Design the guard that leads a robot's cables up through its hollow first-axis reducer and keeps the gear grease away from them. It stands still while the upper body turns round it, 170 degrees each way at up to 35 rpm.

Heights are from the reducer's lower face. The fixed carrier offers a 66 mm bore from 0 to 30. From 30 to 77 a hollow shaft with a 57 mm bore spins round the guard at up to 1,190 rpm. From 98 to 106 a rubber lip seal for a 55 mm shaft, fixed in the turning body, runs on it. The floor of the upper room lies at 109, with a 58 mm hole. Stay below 125.

Inside go one 18 mm welding lead and seven lines of 5 to 10 mm, which twist as the robot turns. The yearly need is 1,500.

A lip seal and a fast shaft share the outside, and twisting cables the inside, so this is a plain turned tube with one step.

The foot is 66.09 mm across and 14 long. It presses into the carrier's bore with 0.09 mm interference and needs no screws. Above it the tube is 55 mm, the seal's size, and leaves 1 mm a side inside the spinning shaft. The bore is 49 mm. The lines fill about 29 % of it, so they can move over each other, and the wall is 3 mm.

It is 112 mm long and ends 3 mm above the upper floor, so the cables rest on its rim and not on the casting's edge. Both ends have 0.5 mm chamfers inside and out, but for the upper outside edge. There that is too little for the seal, which has to slip over this end: such a chamfer is steep and narrows it only to 54 mm, about the free size of the lip, so the lip could catch and tear and let grease through to the cables. This edge is therefore a lead-in 3 mm long at 20 degrees to the axis, which narrows the end to 52.8 mm, 0.6 mm a side inside the free lip, and starts 3 mm above the seal. 6061 is light and turns well but is too soft for a seal's lip, so the tube is hard anodised.

The model, in CadQuery:

```python
"""Cable tube."""

import math
import cadquery as cq

LEAD = 0.5  # lead-in chamfer
RAMP = 20  # the angle of a lead-in for rubber
PRESS = 0.03


def ramp(length):
    """What a lead-in for rubber takes off the diameter."""
    return round(2 * length * math.tan(math.radians(RAMP)), 2)


J1_CYCLOID_BORE = 66
J1_SEAL = (55, 70, 8)

foot = (J1_CYCLOID_BORE + 3 * PRESS) / 2
tube = J1_SEAL[0] / 2  # the seal slips over its upper end
tip = (J1_SEAL[0] - ramp(3)) / 2
inside = 49 / 2

result = (
    cq.Workplane("XZ")
    .polyline([
        (inside + LEAD, 0),
        (foot - LEAD, 0),
        (foot, LEAD),
        (foot, 14 - LEAD),
        (foot - LEAD, 14),
        (tube, 14),
        (tube, 109),
        (tip, 112),
        (inside + LEAD, 112),
        (inside, 112 - LEAD),
        (inside, LEAD),
    ])
    .close()
    .revolve(360, (0, 0, 0), (0, 1, 0))
)
```
